Design the cylinder tube of a single-acting lifting ram, two to a truck, 400 a year.

z runs up from the tube's lower end. There a steel base closes it, with a 39.6 mm spigot standing 6 mm inside; the two are joined for good and must be oil-tight. At the top a steel head, bored 49.2 mm and 8 deep, fits over the end, its inner step at z 1,250. The head carries the rod's guide, so it must sit true to the bore.

The piston is 40 mm nominal with a polyurethane lip seal, which travels between z 11 and z 1,237. It is put in from above. The relief valve opens at 160 bar. At the end of the stroke the piston can pull the tube lengthwise with the full 20 kN.

Keep within 28 mm of the axis: a switch's lead, the edge of a cover plate, a cable harness and a cross tie stand just outside that.

A lip seal needs a smooth, round bore over more than 1.2 m. Honed cylinder tube, 50 x 40 mm in weldable S355, comes with that bore finished, so the tube is only sawn to 1,250 mm and worked at its top.

At 16 MPa the hoop stress at the bore is 16 x (25² + 20²) / (25² - 20²) = 73 MPa. The 20 kN end pull over 707 mm2 of wall adds 28 MPa lengthwise. Both are far below yield, and 5 mm of wall also takes the welds to base and head.

The drawn outside isn't exactly true to the bore. The top 9 mm are therefore ground to 49.16 mm, running from the bore, which centres the head with 0.04 mm of play. This begins at z 1,241, above the seal's highest point, so the wall under pressure stays whole.

Inside, the last 2 mm open to 41 mm, so that the seal's lip isn't cut when the piston goes in.

The model, in FreeCAD:

```python
"""Ram barrel. Honed cylinder tube; its top is ground true to the bore, with a lead-in for the piston's seal."""

import FreeCAD as App
import Part
from FreeCAD import Vector

FORK_LOW = 90
FORK_HIGH = 2500
RAM_RESERVE = 15  # of the rams' stroke lies beyond the upper limit switch, and the pump runs down in it
STROKE = (FORK_HIGH - FORK_LOW) / 2 + RAM_RESERVE
BARREL_D = 50
BORE_D = 40
BASE_H = 40
BASE_SPIGOT = 6
PISTON_H = 36
PISTON_Z = BASE_H + BASE_SPIGOT
GLAND_Z = PISTON_Z + PISTON_H + STROKE
GLAND_L = 64
RAM_HEAD_L = 84
RAM_HEAD_LAP = 8
BARREL_SPIGOT_D, BARREL_MOUTH_D, BARREL_LEAD_IN = 49.2, 41, 2
RAM_HEAD_Z = GLAND_Z + GLAND_L - RAM_HEAD_L
BARREL_L = RAM_HEAD_Z + RAM_HEAD_LAP - BASE_H


def profile(*corners):
    """The half section (radius, z) of a round piece."""
    points = [Vector(r, 0, z) for r, z in corners]
    return Part.Face(Part.makePolygon(points + points[:1]))


bore, wall, spigot, shoulder = BORE_D / 2, BARREL_D / 2, BARREL_SPIGOT_D / 2 - 0.02, BARREL_L - RAM_HEAD_LAP - 1
barrel = profile((bore, 0), (wall, 0), (wall, shoulder), (spigot, shoulder), (spigot, BARREL_L), (BARREL_MOUTH_D / 2, BARREL_L),
                 (bore, BARREL_L - BARREL_LEAD_IN)).revolve(Vector(0, 0, 0), Vector(0, 0, 1), 360)

result = barrel
Part.show(result)
```
